A spraying robot's left guide rail needs a stand on the table. Take x leftwards from the machine's centreline, y back from the cabinet's front and z up from the table. The stand bolts down with M8 at x = 480 and 555, y = 70 and 560. The rail's feet sit at z = 255 with M5 screws at x = 466.5 and 518.5, y = 47, 87, 379, 419, 458 and 498, into a 6 mm tapped pad beneath. A fan wall ends at x = 454.5, a rear wall closes on y = 610 (M5 at x = 581, z = 40 and 210), and a side cover lies on x = 598.5 (M4 at y = 14 and 596, z = 27.5, 127.5 and 227.5). A hood wall stands on top at x = 560 to 600. Loads are 160 N down, 1,200 N blows fore or aft at z = 307 and, when the spray head runs into the buffers on its bridge, 650 N sideways at z = 348. Sixty a year, in glue mist.

I use one folded tray of 2 mm DC01 steel, laid on its side: 610 long, 255 high and 143.5 deep. Its closed web faces the spray, and the open side gives a hand the way to the bolts and the pad.

The sideways blow sets the bolt load, since the screws stand only 75 mm apart that way: 650 N × 348 / 75 = 3,016 N, or 1,508 N on each of two M8 screws, which is well within their strength. The fore-and-aft blow gives 1,200 N × 307 / 490 = 752 N, or 376 N on each of two. The long web takes this blow as a shear panel, and the two end walls brace the box sideways once their four corner seams, open by 0.2 mm as folded, are MIG welded. Unwelded, the web's foot would take 650 N × 348 on a section of 610 × 2 mm, or 556 MPa, where DC01 yields at 280 or less.

The 2 mm floor as drawn misses the sideways blow. The front screws hold it 70 mm in from the end wall, and even with that strip held flat at both ends, 1,508 N × 70 / 2 = 52,780 N mm on its 143.5 mm width makes 552 MPa. A 6 mm steel plate, 130 mm across and 140 mm from front to back, must go under each pair of screw heads and be welded to the end wall, with M8 × 25 screws. It takes 1,508 N × 70 = 105,560 N mm across its two 9 mm holes, or 157 MPa, which S235 bears. Its far edge presses on the floor and doubles the pull to 3,016 N a screw, still little for an M8. The program doesn't have these plates yet.

The end walls turn in by 24 mm at the open side, which gives the cover's six screws a land. These places and the two at the rear are holes for clinch nuts, since 2 mm is too thin to tap. The rail's screws only pass through the top, in 5.5 mm holes, and clamp it against the pad. Cut edges are broken by 0.2 for the hands that reach in. Laser and press brake need no tooling of their own for 60 a year.

The model, in build123d:

```python
"""Left side box, in the machine's coordinates: x runs to the right from the centreline, so the box lies at negative x, and z runs up from the ground, with the table's top at 780."""

import itertools
from collections import namedtuple
from build123d import *

CLEAR = {3: 3.4, 4: 4.5, 5: 5.5, 6: 6.6, 8: 9}
CLINCH = {3: (4.2, 6.3, 1.5), 4: (5.4, 7.9, 2), 5: (6.4, 8.7, 2)}  # self-clinching nuts: hole, body and its height
SKIN_T, BOX_T, CORNER_GAP = 1.5, 2, 0.2
EDGE_BREAK = 0.2  # brushed onto the cut edges that hands meet, where a piece is too large for the tumbler
WIDTH = 1200
TABLE_Z = 780
WORK_X, WORK_W, DECK_Z = -25, 860, 1035
REAR_Y = 610
BOX_LIP, BOX_BOLT_X, BOX_BOLT_Y, COVER_SCREW_EDGE, HOOD_SCREW_X = 24, (480, 555), (70, 560), 14, 581
WALL_SCREW_Z = (820, 990, 1080, 1320)
Size = namedtuple("Size", "name width keel cavity channel strip housing carriage load_x load_y wiper_y")
WIDE = Size("Wide", width=50, keel=15, cavity=42, channel=34, strip=32, housing=(60, 50), carriage=(104, 100), load_x=(46,), load_y=42, wiper_y=32)
Module = namedtuple("Module", "name size length carriage buffer")  # carriage: its distance from the drive pulley
X = Module("X", WIDE, 875, 495, "Tapped buffer")
AXIS_IN = 30
FOOT_BOLT = (20, 26)
Y_FEET = (83, 162, 494)
Y_GAUGE = X.length + 2 * AXIS_IN
Y_REAR = 561
DOWN = (Align.CENTER, Align.CENTER, Align.MAX)
CUT = Mode.SUBTRACT
RIGHT = (1, 0, 0)
BACK = (0, 1, 0)
ABOVE = (0, 0, 1)
BELOW = (0, 0, -1)


def at(point, z=ABOVE, x=None):
    """A place at point whose z axis looks along z."""
    return Plane(point, x_dir=x or (BACK if z[0] else RIGHT), z_dir=z).location


def both(value, middle=0):
    return middle - value, middle + value


def grid(xs, ys, zs):
    """All points that these coordinates give; each is one number or several."""
    return list(itertools.product(*[v if isinstance(v, (tuple, list)) else [v] for v in (xs, ys, zs)]))


def row(count, pitch, middle=0):
    return [middle + (k - (count - 1) / 2) * pitch for k in range(count)]


def block(xs, ys, zs, mode=Mode.ADD):
    with Locations((sum(xs) / 2, sum(ys) / 2, sum(zs) / 2)):
        Box(abs(xs[1] - xs[0]), abs(ys[1] - ys[0]), abs(zs[1] - zs[0]), mode=mode)


def drilled(points, face, d, depth):
    """Holes from points on a face that looks along face."""
    with Locations(*[at(p, face) for p in points]):
        Cylinder(d / 2, depth, align=DOWN, mode=CUT)


def clinch_holes(points, face, m, depth):
    drilled(points, face, CLINCH[m][0], depth)


def bent(plane, points, t):
    """The section of a folded sheet: one face runs through points, the metal lies to its left, and inside radii are t."""
    points = [Vector(p) for p in points]
    ways = [(b - a).normalized() for a, b in zip(points, points[1:])]
    lefts = [Vector(-w.Y, w.X) for w in ways]
    others = [p + (a + b) * (t / (1 + a.dot(b))) for p, a, b in zip(points, lefts[:1] + lefts, lefts + lefts[-1:])]
    with BuildSketch(plane) as section:
        Polygon(*[(p.X, p.Y) for p in points + others[::-1]], align=None)
        for p, q, a, b in zip(points[1:], others[1:], ways, ways[1:]):
            outer, inner = (p, q) if a.cross(b).Z > 0 else (q, p)
            fillet(section.vertices().sort_by_distance(inner)[0], t)
            fillet(section.vertices().sort_by_distance(outer)[0], 2 * t)
    return section.sketch


def pan(length, width, depth, t, lip=0):
    """A folded tray on z = 0, open upward. The two end walls lap the long ones, and may have a return lip."""
    x, y = length / 2, width / 2
    ends = [(-x, depth), (-x, 0), (x, 0), (x, depth)]
    with BuildPart() as tray:
        extrude(bent(Plane.XZ, [(lip - x, depth), *ends, (x - lip, depth)] if lip else ends, t), y - 2 * t, both=True)
        extrude(bent(Plane.YZ, [(-y, depth), (-y, 0), (y, 0), (y, depth)], t), x - 2 * t, both=True)
        for s in (-1, 1):
            block((s * x, s * (x - t)), both(y), (2 * t, depth - 2 * t * bool(lip)))
            block(both(x - t - CORNER_GAP), (s * y, s * (y - t)), (2 * t, depth))
    return tray.part


def break_edges(sheet, t, size):
    """Breaks the outline and the cut-outs of a sheet on both sides, but for round holes, corner reliefs and closed corner seams. Size 0 leaves it as the laser cuts it."""
    if size:
        cuts = [face for face in sheet.faces() if face.area < t / 2 * sum(edge.length for edge in face.edges())]
        seams = [face for face in cuts if sheet.part.is_inside(face.center() + face.normal_at() * 2 * CORNER_GAP)]
        rims = [edge for face in cuts for edge in face.edges() if not edge.is_closed and edge.length > 4 * t]
        chamfer([edge for edge in rims if all(seam.distance_to(edge.center()) > t for seam in seams)], size)


COVER_SCREWS = both(REAR_Y / 2 - COVER_SCREW_EDGE, REAR_Y / 2), row(3, 100, (TABLE_Z + DECK_Z) / 2)


def foot_bolts(x, z):
    return grid(both(FOOT_BOLT[1], x), [y for foot in Y_FEET for y in both(FOOT_BOLT[0], Y_REAR - foot)], z)


def side_box(side):
    """A tray on its side, open outward."""
    inner, outer = WORK_X + side * WORK_W / 2, side * (WIDTH / 2 - SKIN_T)
    with BuildPart() as box:
        add(at((inner, REAR_Y / 2, (TABLE_Z + DECK_Z) / 2), (side, 0, 0)) * pan(REAR_Y, DECK_Z - TABLE_Z, abs(outer - inner), BOX_T, BOX_LIP))
        drilled(grid([side * x for x in BOX_BOLT_X], BOX_BOLT_Y, TABLE_Z), BELOW, CLEAR[8], BOX_T)
        drilled(foot_bolts(WORK_X + side * Y_GAUGE / 2, DECK_Z), ABOVE, CLEAR[5], BOX_T)
        clinch_holes(grid(side * HOOD_SCREW_X, REAR_Y, WALL_SCREW_Z[:2]), BACK, 5, BOX_T)
        clinch_holes(grid(outer, *COVER_SCREWS), (side, 0, 0), 4, BOX_T)
    return box.part


edge_break = EDGE_BREAK

with BuildPart() as box:
    add(side_box(-1))
    break_edges(box, BOX_T, edge_break)

result = box.part
```
